In a humanoid robot's waist this piece joins the turntable to the torso, so that the torso can pitch and roll about one point. That point is the datum; mm.

- Turntable: two steel lugs, inner faces at x ±30. Torso: two more, inner faces at y ±30.
- Each lug is 8 thick and holds a plain bush, bore 10 and length 8, on the x or y axis.
- Motion: 10 degrees each way about both axes, slow and frequent, without regreasing.
- The lugs' inner faces take side thrust.
- Six power and data leads pass up through the middle as a bundle 25 in diameter, and must not be chafed.
- Load: up to 1,400 N downward, with 24 N m about the vertical.
- Height free: 25 above and below the datum.
- Ten a year.

Four pivots on two crossing axes, with leads through the middle, lead to a thick ring with four flat faces. I mill it from phosphor bronze, because its faces slide on the steel lugs under side thrust and get no grease.

The block is 59.4 mm square and 20 high, which leaves 0.3 mm to each lug. The corners are cut off by 16. A 28 mm bore leaves the bundle 1.5 mm all round while the torso is upright. At 10 degrees the bore's rims, 10 mm above and below the datum, move 10 mm × sin 10° = 1.7 mm sideways, and sharp rims would press on the leads and chafe them. Both rims are therefore rounded to a 3 mm radius. The round's centre lies 17 mm from the bore's axis and 7 mm from the datum's level, so at 10 degrees its nearest point is 17 mm × cos 10° − 7 mm × sin 10° − 3 mm = 12.5 mm from the bundle's middle. That is the bundle's own radius, so the leads at most lie against a smooth round.

Each face takes a shoulder screw: a 10 mm seat, 3.2 deep, then an M8 thread. The seat centres the shoulder, so the thread isn't the locator. The wall is 15.7 mm thick there. The screw's standard thread is 13 mm long and is cut to 12, so that after the seat it ends at 15.2, just short of the leads.

Each pivot of a pair carries 700 N downward and 24 N m / 68 mm = 350 N sideways, about 780 N together. On a 10 × 8 bush that is 10 MPa.

The model, in OpenSCAD:

```openscad
// Waist cross.

$fn = 96;

LUG_IN = 30;
WAIST_PIN = 10;
WAIST_SCREW = [WAIST_PIN, 12, 8, 12, 16, 7];
WAIST_SCREW_IN = 3.2;

half = LUG_IN - 0.3;  // the lugs are welded
corner = 16;
bore_r = 14;
rim_r = 3;
eps = 0.01;

// Holes into the middle of all four sides.
module bores(d, depth) {
    for (a = [0 : 90 : 270])
        rotate([0, 0, a])
            translate([half - depth, 0, 0])
                rotate([0, 90, 0])
                    cylinder(d = d, h = depth + eps);
}

module block() {
    linear_extrude(2 * WAIST_PIN, center = true)
        hull() {
            square([2 * half, 2 * (half - corner)], center = true);
            square([2 * (half - corner), 2 * half], center = true);
        }
}

// The middle bore, flared by the rounding of its rims.
module rounded_bore() {
    r = bore_r + rim_r;
    z = WAIST_PIN - rim_r;
    top = WAIST_PIN + eps;
    steps = $fn / 4;
    rotate_extrude()
        polygon(concat(
            [[0, -top], [r, -top]],
            [for (i = [0 : steps]) let (a = 90 - 90 * i / steps)
                [r - rim_r * cos(a), -z - rim_r * sin(a)]],
            [for (i = [0 : steps]) let (a = 90 * i / steps)
                [r - rim_r * cos(a), z + rim_r * sin(a)]],
            [[r, top], [0, top]]
        ));
}

difference() {
    block();
    rounded_bore();  // the leads touch the bore's rims when the torso tilts
    bores(WAIST_SCREW[2], half - 10);
    bores(WAIST_PIN, WAIST_SCREW_IN);
}
```
